- Holds a small status display at the right side of a robot's roof, facing outward.
- Datum: the roof's edge, on its underside, opposite the display's middle; x along the edge to the rear, y outward, z up.
- Two M3 screws come down through the roof at x = -19.5 and 9.5, 5 mm inside the edge.
- Display: board 47 x 17 x 1.6 with M2 holes at 42 x 12, glass 30 x 11.5 standing 1.5 in front, socket 4 deep behind. Its centre is at z = -15.5.
- The socket must stay outside the roof's edge, where a hand can plug in the lead from below.
- The glass must not be the part that takes knocks.
- 500 a year. White, to match the roof.

An angle with one fold is enough: a flange under the roof and a face for the display. It is 1.5 mm aluminium 5052-H32, laser-cut, folded and powder coated.

The depth of the display sets how far the face stands out. Sheet 1.5, spacers 3, board 1.6 and socket 4 add up to 10.1 mm. The outer face therefore lies 11 mm outside the roof's edge, and the socket ends 0.9 mm clear of it. With 3 mm spacers the glass stays 1.5 mm behind the sheet, which takes the knocks.

The window is 36 x 13, a little larger than the glass all round, and leaves 1.9 mm of sheet beside the screw holes. The face is 55 wide and ends 26.5 below the roof, so it covers the whole board. Two 4.2 mm holes in the flange take clinch nuts, so the roof's screws need no spanner.

The model, in build123d:

```python
"""Display bracket. The brief's datum, the roof's edge on its underside, lies here at x = 0, y = 51, z = 92.5; the axes point the same way."""

from math import atan2, degrees, dist
from build123d import *

T = BEND_R = 1.5  # every bend has an inside radius of one thickness
CORNER = T + BEND_R
M2_CLEAR = 2.2
CLINCH_HOLE = 4.2
ROOF_Z = 92.5
DISPLAY_X, DISPLAY_Y, DISPLAY_Z, DISPLAY_W, DISPLAY_LOW, DISPLAY_IN = 57.5, 62, 77, 55, 66, 40
DISPLAY_WINDOW = (36, 13)
DISPLAY_HOLES = (42, 12)
DISPLAY_SCREWS, DISPLAY_SCREW_Y = (38, 67), 46
ONWARD = (Align.CENTER, Align.MIN)


def grid(width, depth, x=0, y=0):
    return [(x + i * width / 2, y + j * depth / 2) for i in (-1, 1) for j in (-1, 1)]


def mirrored(corners):
    """The corners of a right half, and after them those of the left."""
    return [*corners, *((-x, *rest) for x, *rest in reversed(corners) if x)]


def outline(corners):
    """A face through corners (x, y), or (x, y, radius) where they are rounded."""
    with BuildSketch() as shape:
        Polygon(*[c[:2] for c in corners], align=None)
        for x, y, *radius in corners:
            if radius:
                fillet(shape.vertices().sort_by_distance((x, y, 0))[0], radius[0])
    return shape.sketch


def bend_frame(face, a, b, angle, t):
    """The place of the edge a-b, and the height of the bend's axis over it."""
    edge = face.location * Pos((a[0] + b[0]) / 2, (a[1] + b[1]) / 2) * Rot(0, 0, degrees(atan2(b[1] - a[1], b[0] - a[0])))
    return edge, 2 * t if angle > 0 else -t


def beyond_bend(face, a, b, angle, t=T):
    """The plane of the flat that follows a bend: x runs from a to b about their middle, y away from the bend."""
    edge, height = bend_frame(face, a, b, angle, t)
    return Plane(edge * Pos(0, 0, height) * Rot(angle, 0, 0) * Pos(0, 0, -height))


def bend(face, a, b, angle, t=T):
    """Edge flange: bends the sheet that lies on face, right of its edge a-b, toward +z by angle. Gives the next flat's plane."""
    edge, height = bend_frame(face, a, b, angle, t)
    with BuildSketch(Plane(edge * Rot(90, 0, 0))) as section:
        Rectangle(dist(a, b), t, align=ONWARD)
    revolve(section.sketch, Axis((edge * Pos(0, 0, height)).position, Plane(edge).x_dir * (1 if angle > 0 else -1)), abs(angle))
    return beyond_bend(face, a, b, angle, t)


def holes(spots, diameter):
    with BuildSketch() as pattern:
        with Locations(*spots):
            Circle(diameter / 2)
    add(pattern.sketch, mode=Mode.SUBTRACT)


def window(at, size, angle=0, radius=1):
    with BuildSketch() as shape:
        with Locations(at):
            RectangleRounded(*size, radius, rotation=angle)
    add(shape.sketch, mode=Mode.SUBTRACT)


top, half, edge = Plane.XY.offset(ROOF_Z - T), DISPLAY_W / 2, DISPLAY_Y - CORNER
start = ROOF_Z - CORNER
with BuildPart() as bracket:
    with BuildSketch(top):
        add(outline(mirrored([(half, DISPLAY_IN, 2), (half, edge)])))
        holes([(x - DISPLAY_X, DISPLAY_SCREW_Y) for x in DISPLAY_SCREWS], CLINCH_HOLE)
    extrude(amount=T)
    with BuildSketch(bend(top, (-half, edge), (half, edge), -90)):
        add(outline(mirrored([(half, 0), (half, start - DISPLAY_LOW, 2)])))
        window((0, start - DISPLAY_Z), DISPLAY_WINDOW)
        holes(grid(*DISPLAY_HOLES, 0, start - DISPLAY_Z), M2_CLEAR)
    extrude(amount=T)

result = bracket.part
```
